- Two small antennas stand side by side on the end of a spacecraft's mast; this piece carries them.
- Datum: mast axis, at the tube's end.
- Mast: tube, 40 mm outside and 36 mm inside, cut square.
- Antennas: 140 g each, 130 mm tall without the stud, 100 mm apart, even about the axis, pointing away from the mast. Each has a 36 mm flange and an M8 stud 6 mm long.
- Their two 4 mm cables enter the tube at the axis through a rubber sleeve, 13.9 mm outside and 6 mm long.
- Launch shakes it with 8.75 g.
- Two a year.

The studs settle the thickness. At 6 mm they find nearly five turns of M8 thread and don't stick out below, so no nuts are needed. The cable sleeve is as long as the plate is thick, and sits in a 14 mm hole in the middle.

The outline is a slot shape, 180 × 80 mm, with its end arcs centred on the antennas. Each flange is fully backed, and so is the tube's end. A flat plate like this is laser-cut from aluminium 6061-T6 and tapped.

The tube's end is bonded to its underside. At 8.75 g the antennas put about 1.7 N m on that joint. Over a ring of 40 by 36 mm that is 0.8 MPa, little for a structural adhesive. The plate weighs about 0.2 kg.

CAD program (CadQuery, mm):

```python
"""Mast head."""

import cadquery as cq

HELIX_X = 50
MAST_HEAD_T, MAST_HEAD_HOLE = 6, 14

result = (
    cq.Workplane("XY")
    .slot2D(2 * HELIX_X + 80, 80)
    .extrude(MAST_HEAD_T)
    .faces(">Z")
    .workplane(origin=(0, 0, MAST_HEAD_T))
    .pushPoints([(-HELIX_X, 0), (HELIX_X, 0)])
    .hole(8)
    .faces(">Z")
    .workplane(origin=(0, 0, MAST_HEAD_T))
    .hole(MAST_HEAD_HOLE)
)
```
